Where the mains cord leaves a handheld tool, it is bent in every direction as the hand moves. It needs a guard against sharp bending at the housing. Distances are from the outer face of the housing's end wall.
- Cord: round, 5.6 mm across, pushed through before its ends are soldered.
- End wall: flat outside, a little over 2 mm thick, with a 10.5 mm round hole. The housing splits through the hole's centre, so the guard is laid in one half and the other closes over it.
- It must not pull out or push in.
- Inside, a cord clamp stands 5.7 mm from the datum. It takes the pull on the cord, 7.4 N if the 0.75 kg tool hangs by it. The guard takes only bending.
- Outside, length is not limited.
- It is wiped with 70% ethanol.
- Production is 5,000 a year.

A cord breaks where a soft length meets a stiff one, so the guard must grow softer away from the wall. I mould it in thermoplastic elastomer as a tapered sleeve round the cord.

It is 13 mm across at the wall and 8.5 mm after 41 mm. The thickness round the cord falls from 3.2 to 1.4 mm, which spreads the bend along the sleeve. A plain tube would move the sharp bend to its own end. A rounded bead, 10.5 mm across, closes the tip.

The neck is 10.5 mm across and 2.5 mm long, to sit in the wall's hole with slight play lengthwise. The 13 mm shoulder outside stops it from going in. A 14 mm flange inside, 2.2 mm thick, stops it from coming out and ends 1 mm short of the clamp. Because the housing splits at the hole, the flange never has to be forced through.

The bore widens from 5.7 mm at the tip to 6.6 mm inside, so the core pin draws out and the cord threads in easily.

The part in build123d (millimetres):

```python
"""Cord boot."""

from build123d import *

WALL = 2.2
CORD_D = 5.6
BOOT_NECK, BOOT_D, BOOT_TIP, BOOT_L, BEAD_D = 10.5, 13, 8.5, 45.5, 10.5

neck, bead = -WALL - 0.3, BOOT_L - 4.5
with BuildPart() as boot:
    with BuildSketch(Plane.XZ):
        with BuildLine():
            Polyline((BOOT_TIP / 2, bead), (BOOT_D / 2, 0), (BOOT_NECK / 2, 0), (BOOT_NECK / 2, neck), (BOOT_D / 2 + 0.5, neck),
                     (BOOT_D / 2 + 0.5, neck - 2.2), (CORD_D / 2 + 0.5, neck - 2.2), (CORD_D / 2 + 0.05, BOOT_L), (BOOT_TIP / 2 - 0.5, BOOT_L))
            ThreePointArc((BOOT_TIP / 2 - 0.5, BOOT_L), (BEAD_D / 2, bead + 2), (BOOT_TIP / 2, bead))
        make_face()
    revolve(axis=Axis.Z)

result = boot.part
```
